- Seat of the outlet check valve in a removable dispensing arm. It also holds a safety valve open while the arm is fitted.
- Datum: the seat's upstream face, on the flow axis.
- Pocket: 8.5 mm bore, 4 mm deep, then a step to 7.2 mm downstream.
- Downstream, a 6 mm sapphire ball is pressed on the seat by a 0.22 N spring; it should open at 0.05 to 0.3 bar.
- Upstream is a valve body with a 4 mm bore. Its loose 6 mm ball shuts when its centre is 5.5 mm from the datum. It must be held at 6.5 to 7.8 mm, with liquid still passing.
- Strong acids, 2 bar, 15 to 40 °C.
- Yearly need: 3,000.

The ball needs a clean, stiff sealing edge that acid doesn't attack, and PCTFE holds its shape better than PTFE. I turn the seat from rod, with cone and outside diameter in one chucking so that they are concentric.

The body is 8.6 mm in the 8.5 mm pocket, a press fit that seals by itself. The cone is 90°, so the ball touches it on a 4.24 mm circle. The spring's 0.22 N over that 14 mm² opens at about 0.16 bar.

A nose 3.8 mm across and 4.5 mm long reaches into the 4 mm bore. The other ball rests on its 2 mm hole with its centre 7.3 mm from the datum, 1.8 mm off its own seat. That ball would close the hole, so a slot 1.5 mm wide and 1.5 mm deep is milled across the tip for the liquid.

The model, in CadQuery:

```python
"""Outlet seat."""

import cadquery as cq

TIGHT = 0.1
CONE_D = 5.4
OUTLET_SEAT_D = 8.5
SEAT_L = 4
NOSE_D = 3.8
NOSE_L = 4.5
NOSE_BORE = 2
NOSE_SLOT = 1.5

r, bore = (OUTLET_SEAT_D + TIGHT) / 2, NOSE_BORE / 2
piece = (
    cq.Workplane("XZ")
    .polyline([
        (bore, -NOSE_L),
        (NOSE_D / 2, -NOSE_L),
        (NOSE_D / 2, 0),
        (r, 0),
        (r, SEAT_L - 0.6),
        (r - 0.3, SEAT_L),
        (CONE_D / 2, SEAT_L),
        (bore, SEAT_L - CONE_D / 2 + bore),
    ])
    .close()
    .revolve(360, (0, 0, 0), (0, 1, 0))
)

# liquid passes the safety ball through this slot
slot = (
    cq.Workplane("XY", origin=(0, 0, -NOSE_L))
    .box(NOSE_D + 1, NOSE_SLOT, NOSE_SLOT, centered=(True, True, False))
)

result = piece.cut(slot)
```
